A battery truck docks against a charger whose sprung contacts press on two conductors in its front wall. Design that conductor.

It sits in an insulating block behind the wall, in a pocket 118 x 15.2 mm and 2 deep, with 3.5 mm corner radii. The wall in front of the block is 4 thick, with a window 114 x 19 centred on the pocket. The conductor's face should stand 1 to 3 mm proud of the wall.

From the pocket's middle, the block has a passage for an M4 screw 45 mm to each side. One of them holds a 7 mm brass sleeve that leads the current to a cable lug at the back. The charger may touch anywhere within 40 mm of the middle, and nothing may catch the contact as it slides. It carries 48 V and up to 40 A, indoors, and is wiped at every docking. We need 600 a year, two for each truck.

Brass C360 conducts well, does not rust where the contact wipes it, and comes as flat bar. A 15 x 8 bar needs only sawing to length, drilling and countersinking.

The 8 mm thickness adds up: 2 in the pocket, 4 through the wall and 2 proud. The 15 mm width fits the pocket with 0.2 of play and leaves 2 mm to the window on each side.

At 110 mm long, the ends stop 4 mm short of the pocket's. That is just before its corner radii begin, so the sawn corners can stay square. The strip reaches 55 mm each way for a contact that may land 40 off.

Two M4 countersunk screws at 45 mm hold it and clamp it on the sleeve. Their heads lie flush, outside the 40 mm that the contact uses. The section is 120 mm², ample for 40 A.

CAD program (CadQuery, mm):

```python
"""Charging strip."""

import cadquery as cq

SIDES = (-1, 1)  # left, right
STRIP_L = 110
STRIP_W = 15
STRIP_T = 8
STRIP_SCREW_Y = 45
CLEAR = {3: 3.4, 4: 4.5, 5: 5.5, 6: 6.6, 8: 9, 10: 11}


def sunk_holes(places, d):
    """Clearance holes, countersunk for ISO 10642."""
    return places.cskHole(CLEAR[d], 2 * 1.12 * d, 90)


bar = cq.Workplane("XY").box(STRIP_L, STRIP_W, STRIP_T, centered=(True, True, False))
bar = sunk_holes(
    bar.faces(">Z").workplane().pushPoints([(s * STRIP_SCREW_Y, 0) for s in SIDES]), 4
)

result = bar
```
